- The part of a bending rubber arm that must stretch: its back. The belly is covered afterwards by a skin that hardly stretches, so that air makes the arm curl toward the belly.
- Datum: centre of the arm's thick end, z along the arm, x toward the back.
- Inside lie two half-cone thread windings, left and right. Each has an outer radius of 7.0 mm at z 0 and 4.0 mm at z 39, with its flat 0.25 mm from the middle plane and corners of 2.7 to 1.4 mm.
- The turns of thread, 0.3 mm apart, must keep their spacing, and the windings must not rub.
- End caps: 15 mm across at z 0, 9 mm at z 39.
- Air: 0.25 bar in both chambers for 90° of curl, or 0.45 bar in one.
- Used under water; 40 a year.

Every bit of stiffness on the back costs curl, so I use very soft silicone, Shore 00-30, and only 0.5 mm of it over the thread. That follows from a 15 to 9 mm cone over windings of 14 to 8 mm.

The soft skin runs 1 mm past the middle toward the belly. The stiff skin then covers less than half the girth, and the flanks can stretch.

The windings' round corners leave a deep groove along the back. The skin fills it as a wedge, which has more rubber to share the stretch than a thin bridge would. From there a 0.5 mm web runs down between the two flats. It keeps the windings apart and grips their turns. On the belly side it ends 4.1 mm from the middle at the thick end and 3.0 mm at the thin end, just past the flats.

It is injected by syringe onto and between the two wound cores, which are held at both ends. The silicone cures round the thread, so no bonding is needed.

The model, in FreeCAD:

```python
"""Upper skin. Soft silicone, Shore 00-30: the side that stretches, the wedge in the seam, and the web that keeps the two windings apart and their turns spaced."""

import math
import FreeCAD as App
import Part
from FreeCAD import Vector

ROOT_L, ROOT_BASE_D, ROOT_TIP_D = 40, 15, 9
SKIN_T = 0.5  # thin, so that the thread encloses much area and the stiff side bends easily
STIFF_EDGE = 1  # the stiff skin ends so far short of half the girth
WEB_T, WEB_ROUND = 0.5, 1  # soft rubber between the two windings, and how far it follows their corners on the belly
CORE_CORNERS = (2.5, 1.2)  # radii under the thread, at base and tip
THREAD_D = 0.2
CAP_T = 1
SKIN_L = ROOT_L - CAP_T
ROOT_ENDS = (0, SKIN_L)


def tapered(base_d, tip_d, s, length=SKIN_L):
    """The radius of a cone at s."""
    return (base_d + (tip_d - base_d) * s / length) / 2


def chamber_radius(s):
    return tapered(ROOT_BASE_D, ROOT_TIP_D, s) - SKIN_T


def chamber_corner(s):
    base, tip = (radius + THREAD_D for radius in CORE_CORNERS)
    return tapered(2 * base, 2 * tip, s)


def corner_center(s):
    """The centre of the rounded corner on the back, at s along the root."""
    corner = chamber_corner(s)
    y = corner + WEB_T / 2
    return Vector(math.sqrt((chamber_radius(s) - corner) ** 2 - y ** 2), y, s)


def chamber_section(s):
    """The D shape around the thread of the left chamber, at s along the root."""
    radius, corner, center = chamber_radius(s), chamber_corner(s), corner_center(s)
    down = Vector(0, -1, 0)
    outward = Vector(center.x, center.y, 0).normalize()
    halfway = (down + outward).normalize()
    right = [center + direction * corner for direction in (down, halfway, outward)]
    left = [Vector(-p.x, p.y, p.z) for p in right]
    return Part.Wire([
        Part.LineSegment(left[0], right[0]).toShape(),
        Part.Arc(right[0], right[1], right[2]).toShape(),
        Part.Arc(right[2], Vector(0, radius, s), left[2]).toShape(),
        Part.Arc(left[2], left[1], left[0]).toShape(),
    ])


def chamber():
    """The half cone around the thread of the left chamber."""
    return Part.makeLoft([chamber_section(s) for s in ROOT_ENDS], True)


def root_cone():
    cone = Part.makeCone(ROOT_BASE_D / 2, ROOT_TIP_D / 2, SKIN_L)
    return cone.rotated(Vector(0, 0, 0), Vector(0, 0, 1), 180)


def web_edge(s):
    """Where the soft web ends on the belly: a little past the end of the windings' flat sides."""
    return -corner_center(s).x - WEB_ROUND, s


def soft_side():
    """The root's back, down to the stiff skin's edge, and a slab between the windings as far as the web goes."""
    half_space = Part.makeBox(
        ROOT_BASE_D, 2 * ROOT_BASE_D, 2 * SKIN_L, Vector(-STIFF_EDGE, -ROOT_BASE_D, -SKIN_L / 2)
    )
    half_t = chamber_corner(SKIN_L)
    outline = [(0, 0), (0, SKIN_L), web_edge(SKIN_L), web_edge(0), (0, 0)]
    profile = Part.makePolygon([Vector(x, -half_t, z) for x, z in outline])
    slab = Part.Face(profile).extrude(Vector(0, 2 * half_t, 0))
    return root_cone().common(half_space).fuse(slab).removeSplitter()


back, wound = soft_side(), chamber()
CHAMBERS = [wound, wound.rotated(Vector(0, 0, 0), Vector(0, 0, 1), 180)]  # left and right

result = back.cut(CHAMBERS)
Part.show(result)
```
